Lithium cells in thin plastic film are pushed into a steel bay from the front, eight to a column. The film must not be the only insulation between their aluminium cases and the bay's earthed side walls. There are two such bays, side by side. Design the sheet that lines one wall.

The wall is 442.3 high and 115 deep, powder-coated, and flat toward the cells, except that its upper, lower and rear edges bend away from them at an outer radius of 5. It has three windows, 84 deep and 124 high, 137 apart, which your part has to bridge. At its rear edge it meets the back of the case, which carries a lining of its own, 0.5 thick. A shelf and a plate close the bay below and above. The bay is 153 wide and the cells are 149. Each cell weighs 1.95 kg and may scrape along the liner on its way in. The string reaches 58.4 V, and the bay about 52 °C. 12,000 a year.

Two things rule out a soft film: cells of 1.95 kg scrape along the liner, and it has to span windows of 84 x 124 without support. Glass-epoxy sheet is hard and stiff enough at 0.5 mm. That leaves 1.5 between liner and cell, or 1.4 after the wall's coat.

The sheet measures 440.3 x 114. Its front edge lies 0.5 behind the edge of the wall, so an entering cell meets steel first and is less likely to peel the liner off. At the rear, another 0.5 leaves room for the lining on the case's back. Shelf and plate each get 1 mm of clearance, so the plate can't press on the liner's end.

It is routed from sheet with adhesive on one face. A laser would char the edge, and carbon there could let current creep across. The corners have a radius of 1. With no holes and no handed features, one part fits all four walls.

CAD program (OpenSCAD, mm):

```openscad
// Side liner. It ends just behind its wall's edge, so that a cell is less likely to peel it on the way in.
// Drawn flat and centred on the origin: x runs along the wall's height, y along its depth.

$fn = 96;

CELL_T = 52;
ROWS = 8;
LINER = 0.5;
PAD_FITTED = 2.7;
END_LINER = 1;  // a sheet at each end of a column of cells
PITCH = CELL_T + PAD_FITTED;
STACK = ROWS * PITCH + PAD_FITTED + 2 * END_LINER;
BAY_D = 115;
LINER_PLAY = 1;
length = STACK - 2 * LINER_PLAY;
width = BAY_D - 2 * LINER;
t = LINER;
corner = 1;

linear_extrude(height = t)
    offset(r = corner)
        square([length - 2 * corner, width - 2 * corner], center = true);
```
